Design the wall between the hot tank and the mains parts of a water bath.

Datum: tank centre, y rearward, heights from the base's top face. The wrapped tank reaches y -84; the thermostat's back is at y -97.5. Side walls are at x ±172. The wall is lowered in between flanges 306 apart, whose tops are at 160, with M4 threads at x ±162, y -104. Another M4 screw comes up through the base at x 0, y -84. Overhead ribs at x 0, ±60 and ±120 end at height 160; a beam at y -91 to -93 ends at 144.

It carries, well above the floor, a solid-state relay (two M4 screws 47.6 apart, about 3 W), a 5 V supply (four M3, 48 × 28) and a cable clip for the supply's mains leads, on a pressed-in M4 stud. One mains and one low-voltage wire bundle pass through. It must be earthed. Air on the tank side is about 50 °C. 3,000 a year.

Only about 13 mm lies between the thermostat and the wrapped tank, so the wall must be thin and flat. I use 1 mm galvanised steel, laser cut and bent. Left bare, it is earthed through its screws and takes the relay's heat.

Its front face stands at y -96, 1.5 mm behind the thermostat, and its rear face passes about 2 mm ahead of the beam. The 300 mm width drops between the flanges with 3 mm each side. Two top tabs reach out over the flanges to their screws, and a 20 mm foot takes the screw from the base. Between the tabs the top edge stops at height 156, 4 mm under the ribs.

Relay and supply are centred 109 mm up, clear of any water on the base. The two 14 mm wire holes are far apart, at x ±105, to separate mains from low voltage. At each end 22 mm stays open, so this is a splash wall and not a seal.

The part in FreeCAD (millimetres):

```python
"""Bulkhead. The origin is on the tank's axis, 11 mm below the base's top face."""

import FreeCAD as App
import Part
from FreeCAD import Vector

SHEET = 1
FLANGE = 20
FOOT_H = 10
BODY_Z, BODY_TOP = FOOT_H + SHEET, 171
CLEAR_M4, CLINCH_M4, CLINCH_M3, STUD_M4 = 4.5, 5.4, 4.2, 4
BULKHEAD_Y, BULKHEAD_X, BULKHEAD_TOP, TAB_W, TAB_L = -96, 150, 167, 20, 16
TAB_SCREWS, BULKHEAD_SCREW = [(x, -104) for x in (-162, 162)], (0, -84)
RELAY_AT, RELAY_SPAN = (-10, 120), 47.6
SUPPLY_AT = (-105, 120)
SUPPLY_SPAN = (48, 28)
RELAY_SCREWS = [(RELAY_AT[0] + s * RELAY_SPAN / 2, RELAY_AT[1]) for s in (-1, 1)]
SUPPLY_SCREWS = [(SUPPLY_AT[0] + s * SUPPLY_SPAN[0] / 2, SUPPLY_AT[1] + t * SUPPLY_SPAN[1] / 2) for s in (-1, 1) for t in (-1, 1)]
GROMMETS, GROMMET_HOLE, TOP_CLIP = {"mains": (105, 28), "sensor": (-105, 28)}, 14, (-55, 159)


def holes(places, d, axis):
    """Cutters through a sheet that lies from places to SHEET further along axis."""
    return [Part.makeCylinder(d / 2, 3 * SHEET, p - axis * SHEET, axis) for p in places]


def edges_at(shape, places):
    """The edges along X that are centred on places in the YZ plane."""
    return [e for e in shape.Edges if any(e.CenterOfMass.distanceToPoint(Vector(0, v, w)) < 0.01 for v, w in places)]


# Parts the tank from the mains parts. It hangs by two tabs on the housing's flanges, and the base screws to its foot
y, top = BULKHEAD_Y + SHEET, BODY_TOP + SHEET
outline = [
    (y + FLANGE, BODY_Z),
    (BULKHEAD_Y, BODY_Z),
    (BULKHEAD_Y, BODY_TOP),
    (y - TAB_L, BODY_TOP),
    (y - TAB_L, top),
    (y, top),
    (y, BODY_Z + SHEET),
    (y + FLANGE, BODY_Z + SHEET),
]
profile = Part.makePolygon([Vector(-BULKHEAD_X, v, w) for v, w in outline + outline[:1]])
bulkhead = Part.Face(profile).extrude(Vector(2 * BULKHEAD_X, 0, 0))
inner = [(y, BODY_Z + SHEET), (BULKHEAD_Y, BODY_TOP)]
outer = [(BULKHEAD_Y, BODY_Z), (y, top)]
bulkhead = bulkhead.makeFillet(SHEET, edges_at(bulkhead, inner))
bulkhead = bulkhead.makeFillet(2 * SHEET, edges_at(bulkhead, outer))

tabs = Part.makeBox(2 * (BULKHEAD_X + TAB_W), TAB_L - 3 * SHEET, SHEET, Vector(-BULKHEAD_X - TAB_W, y - TAB_L, BODY_TOP))
bulkhead = bulkhead.fuse(tabs).removeSplitter()
bulkhead = bulkhead.cut(Part.makeBox(2 * (BULKHEAD_X - TAB_W), 2 * TAB_L, TAB_L, Vector(TAB_W - BULKHEAD_X, y - TAB_L, BULKHEAD_TOP)))

cutters = holes([Vector(u, v, BODY_TOP) for u, v in TAB_SCREWS], CLEAR_M4, Vector(0, 0, 1))
cutters += holes([Vector(*BULKHEAD_SCREW, BODY_Z)], CLINCH_M4, Vector(0, 0, 1))
for places, d in ((RELAY_SCREWS, CLINCH_M4), (SUPPLY_SCREWS, CLINCH_M3), (GROMMETS.values(), GROMMET_HOLE), ([TOP_CLIP], STUD_M4)):
    cutters += holes([Vector(x, BULKHEAD_Y, z) for x, z in places], d, Vector(0, 1, 0))

result = bulkhead.cut(cutters).removeSplitter()
Part.show(result)
```
